Where a servo motor's shaft leaves its flange, a cap has to keep dust out of the space in front of the bearing.

Requirements, with distances measured back from the flange's mounting face:

- It sits in a bore of 59 mm that ends on a floor at 6.5, open to 44 mm in the middle. The bore has a groove of 59.7 mm from 5.3 to 6.5.
- The shaft's collar, 25.01 mm, turns through it at up to 6,000 rpm, without rubbing.
- Nothing may stand in front of the mounting face.
- Protection IP50; no water. The bearing has seals of its own.
- It goes in by a straight push, and stays in without screws or glue.
- 12,000 a year.

IP50 asks for no water seal and allows a little fine dust, which the bearing's own seals stop, so a close gap will do and nothing wears on the cap. The bore is 25.5, which leaves 0.25 mm all round the collar; the rim has only 0.06 of play in its seat, so the cap can't shift far enough to touch.

I mould it in PA6-GF30, because snap, skirts and ribs then come in one shot. A bead 0.2 high on the rim springs into the flange's groove. Passing the 59 mm bore squeezes the rim by 0.34 mm, 0.6 per cent, which this stiff plastic bears.

The disc is 1.5 thick, with a skirt at the rim and another at the bore that makes the gap 3.6 long. Eighteen radial ribs, 1 mm high, stiffen the face; with them it still lies 2.5 mm behind the mounting face.

CAD program (CadQuery, mm):

```python
"""Ribbed cap. Closes the bearing's room and runs close round the shaft's collar as a gap seal.

Z = 0 is the disc's front face, 3.5 behind the flange's mounting face; +Z points to the bearing.
"""

import cadquery as cq

CAP_D = 59
CAP_WALL, CAP_SKIRT, CAP_BORE, CAP_PLAY = 1.5, 3, 25.5, 0.06
BEAD_H = 0.2
BEAD_AT = 1.85
CAP_RIBS, CAP_RIB_W, CAP_RIB_H, CAP_RIB_FROM, CAP_RIB_TO = 18, 1.1, 1, 17.5, 26
CAP_HUB_D, CAP_HUB_H = 29.5, 0.6  # the low ring round the collar

rim, bore = (CAP_D - CAP_PLAY) / 2, CAP_BORE / 2

# half section (radius, z), revolved about Z
cap = (
    cq.Workplane("XZ")
    .polyline([
        (bore, -CAP_HUB_H),
        (CAP_HUB_D / 2 - CAP_HUB_H, -CAP_HUB_H),
        (CAP_HUB_D / 2, 0),
        (rim, 0),
        (rim, BEAD_AT),
        (rim + BEAD_H, BEAD_AT),
        (rim + BEAD_H, BEAD_AT + 0.3),
        (rim - 0.1, CAP_SKIRT),
        (rim - CAP_WALL + 0.1, CAP_SKIRT),
        (rim - CAP_WALL, CAP_WALL),
        (bore + CAP_WALL, CAP_WALL),
        (bore + CAP_WALL - 0.1, CAP_SKIRT),
        (bore + 0.05, CAP_SKIRT),
    ])
    .close()
    .revolve(360, (0, 0), (0, 1))
)

# round both corners of the groove's floor
cap = (
    cap.edges("%CIRCLE")
    .filter(lambda e: abs(e.Center().z - CAP_WALL) < 0.01)
    .fillet(0.5)
)

ribs = (
    cq.Workplane("XY")
    .polarArray((CAP_RIB_FROM + CAP_RIB_TO) / 2, 90, 360, CAP_RIBS)
    .rect(CAP_RIB_TO - CAP_RIB_FROM, CAP_RIB_W)
    .extrude(-CAP_RIB_H, taper=3)
)

result = cap.union(ribs)
```
